Between a 125 W processor and four heat pipes, a plate has to collect the heat and pass it on. Its centre is the datum, with x along the pipes.

Requirements:
- Cover the processor's lid, 32 x 32 mm, with a face flat within 0.05 mm after assembly.
- Hold four flattened pipes, 7.2 mm wide and 4 mm thick, with room for solder and for their scatter in size. Their middle lines run at y = ±4.25 and ±12.75 mm. They turn outward by 20°, on an 18 mm radius, from x = ±9.3 (inner pair) and ±5.7 mm (outer pair).
- Stay within x = ±19 mm, where the pipes start to rise.
- Carry 222 N from the plate above, 33 mm wide along x at its waist, to the lid. The pipes must not be crushed.
- Fit the flat-bottomed pocket in the underside of that plate, which locates this one: 34.2 x 50.2 mm, 1 mm deep, with 5.1 mm corners, and open at the waist.
- Add as little height as possible.
- Soldering reaches 180 °C. Yearly need: 20,000.

Copper suits this plate: it spreads the heat well, and solder wets it without plating. It measures 34 x 50 mm, so it overlaps the lid on all sides and leaves a land beyond the outer grooves, on which the upper plate bears.

The grooves are 7.6 mm wide and 4.1 mm deep. A pipe thus has 0.2 mm at each side and sits just below the top face, and the ribs take the load instead. At their thinnest they are 8.5 - 7.6 = 0.9 mm: three of them over 32 mm of lid see 222 / 86 = 2.6 MPa.

One millimetre is left under the grooves, for a total of 5.1 mm. At 125 W, that floor costs only about 0.3 K.

The plate is blanked from strip with 5 mm corners, faced, then grooved with a bull-nose cutter, which leaves 2.3 mm radii. The chip face is fly-cut after soldering, since heat may distort it.

CAD program (FreeCAD, mm):

```python
"""Contact plate."""

import FreeCAD as App
import Part
from FreeCAD import Vector
from math import cos, radians, sin, tan

CONTACT_L, CONTACT_W, CONTACT_R, FLOOR = 34, 50, 5, 1
GROOVE_PITCH, GROOVE_R, GROOVE_PLAY = 8.5, 2.3, (0.4, 0.1)  # the play across and in height takes a flattened pipe's scatter
PIPE_D, SPLAY = 6, 20
PIPE_R = 3 * PIPE_D  # the tightest bend that the wick bears
FLAT_W = 7.2
FLAT_T = 4
INNER_LEG, OUTER_LEG = (36.5, 13), (42.5, 25)
GROOVE_W, GROOVE_DEPTH = FLAT_W + GROOVE_PLAY[0], FLAT_T + GROOVE_PLAY[1]
CONTACT_T = FLOOR + GROOVE_DEPTH
INNER_RUN, OUTER_RUN = (GROOVE_PITCH / 2, INNER_LEG), (1.5 * GROOVE_PITCH, OUTER_LEG)
SPLAY_WAY = Vector(cos(radians(SPLAY)), sin(radians(SPLAY)), 0)


def knee(groove, leg):
    """The x at which a pipe begins to splay toward its leg."""
    return leg[0] - (leg[1] - groove) / tan(radians(SPLAY)) - PIPE_R * tan(radians(SPLAY / 2))


def flat_run(groove, leg):
    """Half the middle line of a pipe's flat run."""
    start = Vector(0, groove, CONTACT_T)
    bend = Vector(knee(groove, leg), groove, CONTACT_T)
    half = radians(SPLAY / 2)
    bend_mid = bend + Vector(PIPE_R * sin(half), PIPE_R * (1 - cos(half)), 0)
    bend_end = bend + Vector(PIPE_R * SPLAY_WAY.y, PIPE_R * (1 - SPLAY_WAY.x), 0)
    end = Vector(leg[0], leg[1], CONTACT_T) - SPLAY_WAY * PIPE_R
    return Part.Wire([
        Part.LineSegment(start, bend).toShape(),
        Part.Arc(bend, bend_mid, bend_end).toShape(),
        Part.LineSegment(bend_end, end).toShape(),
    ])


def make_groove(groove, leg):
    y0, y1 = groove - GROOVE_W / 2, groove + GROOVE_W / 2
    top = CONTACT_T + GROOVE_DEPTH
    r = GROOVE_R
    m = r * (1 - cos(radians(45)))
    a, b = Vector(0, y0, top), Vector(0, y0, FLOOR + r)
    c, d = Vector(0, y0 + r, FLOOR), Vector(0, y1 - r, FLOOR)
    e, f = Vector(0, y1, FLOOR + r), Vector(0, y1, top)
    profile = Part.Wire([
        Part.LineSegment(a, b).toShape(),
        Part.Arc(b, Vector(0, y0 + m, FLOOR + m), c).toShape(),
        Part.LineSegment(c, d).toShape(),
        Part.Arc(d, Vector(0, y1 - m, FLOOR + m), e).toShape(),
        Part.LineSegment(e, f).toShape(),
        Part.LineSegment(f, a).toShape(),
    ])
    # solid, no Frenet, right corners
    half = flat_run(groove, leg).makePipeShell([profile], True, False, 1)
    return half.fuse(half.mirror(Vector(0, 0, 0), Vector(1, 0, 0))).removeSplitter()


plate = Part.makeBox(CONTACT_L, CONTACT_W, CONTACT_T, Vector(-CONTACT_L / 2, -CONTACT_W / 2, 0))
plate = plate.makeFillet(CONTACT_R, [e for e in plate.Edges if e.BoundBox.ZLength > FLOOR])
for run in (INNER_RUN, OUTER_RUN):
    groove = make_groove(*run)
    plate = plate.cut(groove)
    plate = plate.cut(groove.mirror(Vector(0, 0, 0), Vector(0, 1, 0)))

result = plate.removeSplitter()
Part.show(result)
```
